- Purpose: keeps the light of a four-digit display and of five lamps beside it apart, behind the window of a drive's control panel.
- Origin: the display's centre, on the circuit board's face.
- The display is 30 x 14 mm and 8 mm high, soldered to the board.
- Lamps on the board: three at x -16.95 (y -5, 0, 5) and two at x 16.95 (y -3.5, 3.5).
- The window's underside is 11.9 mm above the board in the middle. It is curved across the panel, and 11.0 mm high at x ±18.9.
- The panel's opening for this part is 38.2 x 16.8 mm. Board and part enter it together from behind, so the part must stay on by itself.
- No load but its own weight; warm, dry air; flame retardant. One per drive, 40,000 a year.

Stray light is the whole problem, so the walls must be opaque and reach close to the window. I mould the mask in black PC-ABS, in a flame-retardant grade (UL 94 V-0).

It is 37.8 x 16.4 mm, which leaves 0.2 mm all round in the opening, and 10.8 mm high. The curved window comes down to 11.0 mm at the ends, so there only 0.2 mm stays open, and about 0.35 mm over the lamps. In the middle the gap is 1.1 mm, but only the display lies below it.

The display gets one large opening, with 0.05 mm of play a side. Six small crush ribs near the board bite 0.1 mm into this fit and hold the mask on the display until the panel closes over it.

Each lamp has its own well of 1.7 x 3.4 mm. About 1 mm of wall remains between well and display. The cavity forms the display's opening and the core the wells, so their drafts run opposite ways.

CAD program (OpenSCAD, mm):

```openscad
// Display mask. A black frame that keeps the light of the digits and of the five mode lamps apart.
// It is drawn at its place in the drive: the display's centre on the board's face is at [52.8, 186.9, 207.5], and z points to the window.

$fn = 96;
eps = 0.01;

DRAFT = 0.5;
PRESS = 0.2;
PRESS_PLAY = 0.1;
CRUSH_RIB = 0.4;
BLOCK_X = 52.8;
CAP = 220.5;
WINDOW = 1.1;
MASK_WIDTH = 37.8;
MASK_Y = [178.7, 195.1];
DISPLAY = [30, 14, 8];
DISPLAY_TOP = 207.5;

DISPLAY_AT = [BLOCK_X, (MASK_Y[0] + MASK_Y[1]) / 2];
MODE_LAMP_X = (MASK_WIDTH + DISPLAY[0]) / 4;
MODE_LAMPS = concat(
    [for (y = [-5, 0, 5]) [-MODE_LAMP_X, y]],
    [for (y = [-3.5, 3.5]) [MODE_LAMP_X, y]]
);

top = CAP - WINDOW - 1.1;
seat = [DISPLAY[0] + PRESS_PLAY, DISPLAY[1] + PRESS_PLAY];

// A rectangular block from start to end; its sides draw in by lean degrees on the way.
// The size holds at start, and over lengthens both ends along the same slopes.
module pad(size, start, end, lean = 0, over = 0) {
    near = [for (side = size) side + 2 * over * tan(lean)];
    far = [for (side = size) side - 2 * (end - start + over) * tan(lean)];
    translate([0, 0, start - over])
        linear_extrude(height = end - start + 2 * over, scale = [far[0] / near[0], far[1] / near[1]])
            square(near, center = true);
}

module pocket(size, start, end, lean = 0) {
    pad(size, start, end, lean, eps);
}

// Six crush ribs round a rectangle of this size.
module seat_ribs(size) {
    across = size[0] - PRESS + 2 * CRUSH_RIB;
    along = size[1] - PRESS + 2 * CRUSH_RIB;
    places = concat(
        [for (i = [-1, 1]) [i * across / 2, 0]],
        [for (i = [-1, 1], j = [-1, 1]) [i * 0.3 * size[0], j * along / 2]]
    );
    for (place = places)
        translate(place)
            circle(r = CRUSH_RIB, $fn = 4);
}

translate(DISPLAY_AT) {
    difference() {
        pad([MASK_WIDTH, MASK_Y[1] - MASK_Y[0]], DISPLAY_TOP, top, lean = DRAFT);
        pocket(seat, DISPLAY_TOP, DISPLAY_TOP + 3);
        pocket(seat, DISPLAY_TOP + 3, top, lean = -DRAFT);
        for (place = MODE_LAMPS)
            translate(place)
                pocket([1.7, 3.4], DISPLAY_TOP, top, lean = DRAFT);
    }
    translate([0, 0, DISPLAY_TOP])
        linear_extrude(height = 2.5)
            seat_ribs(DISPLAY);
}
```
